At the stage end of each barrel of a pair of opera glasses, a front ring guards the objective lens, keeps it from falling out should its bond fail, and gives the glasses their finished face. It fits an M26 × 0.5 internal thread, 4.3 mm deep, in a barrel mouth 29.3 mm across; taking the mouth's rim as datum, the 25 mm lens has a convex front of 36 mm radius with its crest 1.65 mm inside, and must not be touched. A beam at least 20 mm wide has to pass. The ring sees bare hands and knocks in a bag, and 40,000 are needed a year.

The ring must stop on the barrel's rim and never on the glass. A shoulder does that: behind it a 3.3 mm spigot carries the M26 × 0.5 thread, with a 1.3 mm relief so that the shoulder seats fully. The spigot is bored 23.4 mm and chamfered at its end, which leaves about 0.4 mm along the axis to the curved glass. Its end is still narrower than the 25 mm lens, so a loose lens stays in.

I turn it from C360 brass, which cuts cleanly, then polish and nickel plate it. The outside tapers from 29.8 to 28.2 mm, just covering the barrel's 29.3 mm rim, and both outer edges are rounded 0.3 mm for the hand.

The opening is 21.3 mm. From there five steps of 0.55 mm widen the mouth to 26.8 mm. They are there for looks, and they take up width that the opening could have used.

The part in CadQuery (millimetres):

```python
"""Bezel."""

import cadquery as cq

EDGE = 0.3
LEAD_IN, RELIEF = 0.35, 1.3  # chamfer and relief groove of the spigot's thread
BEZEL_D, BEZEL_FRONT_D, BEZEL_L = 29.8, 28.2, 3.3
APERTURE, APERTURE_L = 21.3, 4.4
STEPS, STEP = 5, 0.55  # in the bezel's mouth
BEZEL_THREAD, BEZEL_SPIGOT_L, BEZEL_BORE = 26, 3.3, 23.4


def spigot(thread, length):
    """A threaded spigot that ends at z = -length, with its lead-in, and its relief behind z = 0."""
    root = thread - 2 * LEAD_IN
    return [(root, -length), (thread, LEAD_IN - length), (thread, -RELIEF), (root, -RELIEF), (root, 0)]


BEZEL_OUT = [*spigot(BEZEL_THREAD, BEZEL_SPIGOT_L), (BEZEL_D, 0), (BEZEL_FRONT_D, BEZEL_L)]
BEZEL_IN = [(BEZEL_BORE + 2 * EDGE, -BEZEL_SPIGOT_L), (BEZEL_BORE, EDGE - BEZEL_SPIGOT_L), (BEZEL_BORE, BEZEL_L - APERTURE_L), (APERTURE, BEZEL_L - APERTURE_L),
            *[(APERTURE + 2 * STEP * (k + out), BEZEL_L - STEP * (STEPS - k)) for k in range(STEPS) for out in (0, 1)], (APERTURE + 2 * STEP * STEPS, BEZEL_L)]

corners = BEZEL_OUT + BEZEL_IN[::-1]

result = (
    cq.Workplane("XZ")
    .polyline([(d / 2, z) for d, z in corners])
    .close()
    .revolve(360, (0, 0, 0), (0, 1, 0))
    # the two outer rims of the flange
    .edges("%CIRCLE")
    .filter(lambda e: e.radius() > BEZEL_FRONT_D / 2 - 0.01)
    .fillet(EDGE)
)
```
